At each mouth of a press's air spring, the wall's two cord plies turn round a wire ring and stop short. We need a piece that keeps them from chafing on the wire and ties their ends back to the lobe, carrying about 16 N/mm of its width at 6.9 bar.

The ring is 6 mm thick on a 137 mm diameter, 43.8 mm from the spring's mid-plane. The plies end on this piece at 145 mm diameter or less. Beyond the ring, the outer ply's face is an arc of 19.5 mm radius, centred 87.5 mm from the axis and 30 mm from the mid-plane. The rubber's outside is 55 mm from the mid-plane at the end and 220 mm across at the crown. No edge may lie between 146 and 202 mm diameter, where the wall flexes. We build raw on a drum and cure whole, 6,000 pieces a year.

A strip of rubberised cord fabric, 1 mm thick, does both jobs: it is flexible enough to fold round the wire and strong along its cords. It is folded round the ring before this goes on the building drum, and its raw rubber coat fuses to the wire and the outer ply in the cure.

The strip starts on the ring's side toward the lobe, passes round the mid-plane side, the bore side and over the end, and leaves in a straight run that gives the ply ends a flat place to bond. It then lands over the lobe and follows it down. The long leg ends at about 212 mm diameter, clear of the flexing zone and still under the cover.

Along the lobe, 0.8 mm of gum lies between the strip and the outer ply.

A strip that started at the ring's point nearest the mid-plane would fall 54° short of where the outer ply, coming from the lobe, first bears on the ring; there only 1 mm of bead rubber would keep cord and wire apart. So the short leg starts 4 mm further round the ring, toward the lobe, which is 12° past that first contact; its edge lies at about 144 mm diameter, still clear of the flexing zone.

The part in FreeCAD (millimetres):

```python
"""Bead flipper."""

import FreeCAD as App
import Part
from FreeCAD import Vector
from math import acos, asin, cos, degrees, radians, sin

OUTER_D = 220
LOBE_R = 24
LOBE_PITCH = 62
COVER = 3  # over the outer ply at the crown
PLY = 1  # the strip's thickness as cured, the same as each wall ply's
CORD_DROP, END_EXTRA = 1, 1.5  # the cover thins to 2 on the inner flanks and thickens over the flippers
CORE_D, CORE_BUNDLE = 137, 6
GUM = 0.8  # the bead rubber runs out to this, between flipper and outer ply
LOBE = Vector(OUTER_D / 2 - LOBE_R, 0, LOBE_PITCH / 2)  # places in the section are (radius, 0, z)
CORD_LOBE, CORD_R = LOBE - Vector(0, 0, CORD_DROP), LOBE_R - COVER  # the outer ply's outer face
SHOULDER, SHOULDER_R = CORD_LOBE + Vector(END_EXTRA, 0, 0), CORD_R - END_EXTRA
LOOP_R = CORE_BUNDLE / 2 + PLY  # over the flipper
BEAD_ANGLE = degrees(acos((CORE_D / 2 - SHOULDER.x) / (SHOULDER_R + LOOP_R)))  # from the crown to the core
START_ANGLE = BEAD_ANGLE + 180 + 12  # round the core, 12 degrees past where the outer ply first bears on it
LANDING_ANGLE = BEAD_ANGLE - degrees(acos((SHOULDER_R + GUM + PLY - LOOP_R) / (SHOULDER_R + LOOP_R)))  # to where the flipper lands


def polar(centre, radius, angle):
    return centre + Vector(radius * cos(radians(angle)), 0, radius * sin(radians(angle)))


def arc(centre, radius, start, end):
    return Part.Arc(*[polar(centre, radius, a) for a in (start, (start + end) / 2, end)]).toShape()


CORE = polar(SHOULDER, SHOULDER_R + LOOP_R, BEAD_ANGLE)


def flipper_line(height):
    """A flipper's face, at a height over the core: from its lobe side, under it, across the end and down the lobe to the level of the flipper's underside."""
    radius = SHOULDER_R + GUM + height
    loop_radius = CORE_BUNDLE / 2 + height
    end_angle = degrees(asin((CORE.z - LOOP_R - SHOULDER.z) / radius))
    return [
        arc(CORE, loop_radius, START_ANGLE, LANDING_ANGLE),
        Part.makeLine(polar(CORE, loop_radius, LANDING_ANGLE), polar(SHOULDER, radius, LANDING_ANGLE)),
        arc(SHOULDER, radius, LANDING_ANGLE, end_angle),
    ]


def between(one, other):
    start = Part.makeLine(one[0].Vertexes[0].Point, other[0].Vertexes[0].Point)
    end = Part.makeLine(one[-1].Vertexes[-1].Point, other[-1].Vertexes[-1].Point)
    return Part.Face(Part.Wire(one + [end] + other[::-1] + [start]))


section = between(flipper_line(0), flipper_line(PLY))

result = section.revolve(Vector(0, 0, 0), Vector(0, 0, 1), 360)
Part.show(result)
```
